- A flat motor in a robot's forearm turns the wrist through a toothed belt. This is the small wheel on the motor's shaft.
- Datum: the motor's mounting face; distances run out along the shaft.
- Shaft: 5 mm, 6.3 mm long, with a flat 2 mm from its axis that starts at 0.7 mm.
- Belt: 3GT, 4 mm wide, running from 1.6 to 5.6 mm. The wheel at its other end has 40 teeth and guides the belt on both edges.
- Room: the forearm's floor lies at 7 mm; the pocket is 30 mm wide.
- Torque: 0.4 Nm at stall, and the wrist needs at least 0.95 Nm. The drive reverses constantly.
- 200 a year, for rooms from 4 to 40 °C.

Sixteen teeth give 0.4 × 40/16 = 1.0 Nm at the wrist; eighteen would give only 0.89 Nm. The wheel is 14.5 mm across the teeth.

Only 7 mm lies between motor and floor, which leaves no length for a hub with a set screw. The torque goes through a D-bore instead, and the wheel is bonded to the shaft. The flat is engaged over 5.6 mm, and its edge sees about 3 × 400/(1.5² × 5.6) = 95 MPa, which 6061-T6 bears.

The teeth run from 0.7 to 5.6 mm, so the belt has 0.9 mm to spare towards the motor. A single flange, 17.5 mm across and 0.8 mm thick, keeps the belt off the floor and clears it by 0.6 mm. The motor side stays open, as the other wheel guides the belt there.

The blank is turned, the teeth and D-bore are milled, and the wheel is hard anodised against belt wear.

The part in build123d (millimetres):

```python
"""Wrist motor pulley. The motor's mounting face lies at Z = 10, and its shaft points down, towards -Z."""

from math import cos, radians, sin, tan
from build123d import *

WRIST_PULLEYS = (37.4, 14.5)
GT_DEPTH, GT_ROOT, GT_FLANK = 1.14, 0.85, 15  # 3GT groove
WRIST_BELT_Z = 4.4
WRIST_NUT_Z = 9.3


def polar(r, angle):
    return r * cos(radians(angle)), r * sin(radians(angle))


CUT = Mode.SUBTRACT


def prism(points, z0, z1, mode=Mode.ADD, plane=Plane.XY):
    """An extruded polygon; a third number rounds that corner."""
    with BuildSketch(plane.offset(z0), mode=Mode.PRIVATE) as section:
        outline(points)
    extrude(section.sketch, z1 - z0, dir=plane.z_dir, mode=mode)


def outline(points):
    shape = Polygon(*[p[:2] for p in points], align=None)
    for x, y, r in (p for p in points if len(p) > 2 and p[2]):
        shape = fillet(shape.vertices().sort_by_distance((x, y))[0], r)


def block(x0, x1, y0, y1, z0, z1, mode=Mode.ADD, r=0, plane=Plane.XY):
    prism([(x0, y0, r), (x1, y0, r), (x1, y1, r), (x0, y1, r)], z0, z1, mode, plane)


def turned(profile):
    """A revolved outline of (diameter, height)."""
    with BuildSketch(Plane.XZ, mode=Mode.PRIVATE) as section:
        Polygon(*[(d / 2, z) for d, z in profile], align=None)
    revolve(section.sketch, Axis.Z)


def pulley_blank(bore, hub, d, z0, z1):
    return [(bore, hub[0][1] if hub else z0 - 0.8), *hub, (d + 3, z0 - 0.8), (d + 3, z0), (d, z0), (d, z1), (bore, z1)]


WRIST_MOTOR_PULLEY = pulley_blank(5.04, [], WRIST_PULLEYS[1], WRIST_BELT_Z, WRIST_NUT_Z)
blank = WRIST_MOTOR_PULLEY
count = 16
flat = 2

(bore, _), *hub, _, _, (d, z0), (_, z1), _ = blank
x, y = polar(GT_ROOT, 90 + GT_FLANK)
mouth = (x + 1, y + tan(radians(GT_FLANK)))
with BuildSketch() as gap:
    with BuildLine():
        ThreePointArc((x, y), (-GT_ROOT, 0), (x, -y))
        Polyline((x, -y), (mouth[0], -mouth[1]), mouth, (x, y))
    make_face()
with BuildPart() as wheel:
    turned(blank)
    block(flat + 0.02, bore / 2 + 0.5, -bore / 2, bore / 2, z0 if hub else blank[0][1], z1)
    with BuildSketch(Plane.XY.offset(z0)), PolarLocations(d / 2 - GT_DEPTH + GT_ROOT, count):
        add(gap.sketch)
    extrude(amount=z1 - z0, mode=CUT)

result = wheel.part
```
